A pipette user presses the button to a soft stop, then harder to clear the tip. This part is the soft stop: a spring holds it up, and the button's stem pushes it down. Datum: its underside.

- The stem's foot, 11.2 mm across, lands at +1.5. A 7 × 0.5 mm washer hangs below the foot and must stay clear.
- A nut above stops it at +14.5, on a ring from 15.6 to 19.8 mm across.
- The spring, 18.6 mm outside and of 1.1 mm wire, bears upward at +13 with 10 to 13 N.
- The bore round it is 20.0 mm at the lowest position of the spring's seat.
- The underside lands on a flat shoulder, 3 mm down, under 25 N.
- Nothing may stick as it slides.

50,000 are needed each year.

The landing face is 13 mm or so below the nut, so the part becomes a cup with a rim. The stem goes down inside the cup, and the spring stands round its outside.

The cup is 15.4 mm across at the foot, with a 1.1 mm wall. Near the rim it still has 0.35 mm of room in the spring's 16.4 mm bore. The rim, 19.5 × 1.5 mm, takes the spring below and the nut above, and runs with about 0.25 mm a side in the bore.

The floor is 1.5 mm thick. Its 8.4 mm hole clears the washer by 0.7 mm all round and leaves a ring 1.4 mm wide for the stem's foot. At the hard stop the shoulder lies directly under that ring, so the floor is squeezed and not bent.

Acetal slides dry against steel and ABS. It is moulded with flat stop faces, and the gate is on a flat cut 0.5 mm into the rim, so its mark cannot rub the bore.

The model, in FreeCAD:

```python
"""Secondary support."""

import FreeCAD as App
import Part
from FreeCAD import Vector

gate_sink = 0.5  # a gate's vestige stays below the face round it
blow_out = 3
shoulder_top = 97
washer_d = 7
flange_t = 1.5
support_d = 15.4
support_rim_d = 19.5
support_z = shoulder_top + blow_out
nut_z = 114.5


def circles(shape, radius):
    """The shape's circular edges of this radius."""
    return [e for e in shape.Edges if isinstance(e.Curve, Part.Circle) and abs(e.Curve.Radius - radius) < 1e-4]


top, r, hole_r = nut_z - support_z, support_d / 2, washer_d / 2 + 0.7

# A closed profile; its points are (radius, height)
points = [(hole_r, 0), (r, 0), (r + 0.15, top - flange_t), (support_rim_d / 2, top - flange_t), (support_rim_d / 2, top),
          (r - 0.95, top), (r - 1.1, flange_t), (hole_r, flange_t)]
profile = Part.Face(Part.makePolygon([Vector(x, 0, z) for x, z in points + points[:1]]))
support = profile.revolve(Vector(0, 0, 0), Vector(0, 0, 1), 360)
support = support.makeFillet(0.3, circles(support, r + 0.15))
support = support.makeFillet(0.6, circles(support, r - 1.1))

# flat for the gate, clear of the handle's bore
support = support.cut(Part.makeBox(support_rim_d, 2 * support_rim_d, 3 * top,
                                   Vector(support_rim_d / 2 - gate_sink, -support_rim_d, -top)))

result = support
Part.show(result)
```
